An M8 x 1 tap in a stamping die must advance exactly one pitch a turn. Its spindle carries an M14 x 1 thread for this; the part wanted is the nut that it runs in.

Datum: the spindle's axis, and the underside of the housing, z = 0.

- The spindle's thread is 7.5 mm long. It works between z 11.5 and 29.8 mm at the press's longest stroke, 150 mm; at the usual 120 mm it reaches 27.7 mm.
- The nut must not turn, but must slide along the axis: 3.5 mm down with the strip, and 5.5 mm up if the tap meets no hole.
- Housing: a pocket of 30 x 21 mm with 6.5 mm corner radii, and an 18 mm passage above it. At z = 34 a bearing ends the upward travel. Nothing may sink below z = 0.
- A washer, 18 mm inside, rests at z = 13 and pushes down with 146 N, rising to 240 N. A light spring, 17.6 mm inside, pushes up from below.
- Oil mist arrives from +x at z = 8.75 mm through a 2.5 mm hole.
- Up to 1,400 rpm; 12 a year.

The nut runs on a steel thread at up to 1,400 rpm with only mist to oil it, so it is bronze CuSn12. At this number it is milled from bar and tapped.

Its length comes from the two ends of its travel. The body reaches from z = 3.5 to 28.5 mm: sinking 3.5 mm brings it level with the housing's underside, and rising 5.5 mm brings it to the bearing. At the usual 120 mm stroke those 25 mm also hold the whole of the spindle's thread. At 150 mm its top 1.3 mm runs out above the nut; 6.2 mm, or six turns, stays engaged, which is enough, as the tap has left the strip by then.

The body is 17 mm across, which passes the washer and the spring and leaves a 1.5 mm wall outside the M14 thread.

A flange keeps it from turning. It copies the pocket's shape, 0.04 mm smaller all round, so it slides without a key. It is 2.5 mm thick with its top at z = 13, where the washer meets it. Chamfers of 0.3 mm stop its edges from catching.

One 2.5 mm hole through the +x wall lets the mist in to tap and thread.

CAD program (CadQuery, mm):

```python
"""M8 pitch nut. Its flange can't turn. It sinks with the strip, and rises against the relief spring if the tap finds no hole."""

import cadquery as cq

PLAY = 0.04
SPINDLE_Z = 6
NOSE_L = 5.5
PITCH_SCREW_D = 14
KEEPER_T = 13
PITCH_NUT_D = 17
PITCH_NUT_H = 25
PITCH_NUT_Z = 3.5
FLANGE_L, FLANGE_W, FLANGE_T, FLANGE_R, FLANGE_CHAMFER = 30, 21, 2.5, 6.5, 0.3
FLANGE_Z = KEEPER_T - FLANGE_T
MIST_Z, MIST_D = SPINDLE_Z + NOSE_L / 2, 2.5

flange = (
    cq.Workplane("XY", origin=(0, 0, FLANGE_Z))
    .box(FLANGE_L - 2 * PLAY, FLANGE_W - 2 * PLAY, FLANGE_T, centered=(True, True, False))
    .edges("|Z")
    .fillet(FLANGE_R)
    .faces("|Z")
    .edges()
    .chamfer(FLANGE_CHAMFER)
)
body = cq.Workplane("XY", origin=(0, 0, PITCH_NUT_Z)).circle(PITCH_NUT_D / 2).extrude(PITCH_NUT_H)
bore = cq.Workplane("XY", origin=(0, 0, PITCH_NUT_Z)).circle(PITCH_SCREW_D / 2).extrude(PITCH_NUT_H)
nut_way = cq.Workplane("YZ", origin=(0, 0, MIST_Z)).circle(MIST_D / 2).extrude(PITCH_NUT_D / 2)

nut = flange.union(body).cut(bore).cut(nut_way)

result = nut
```
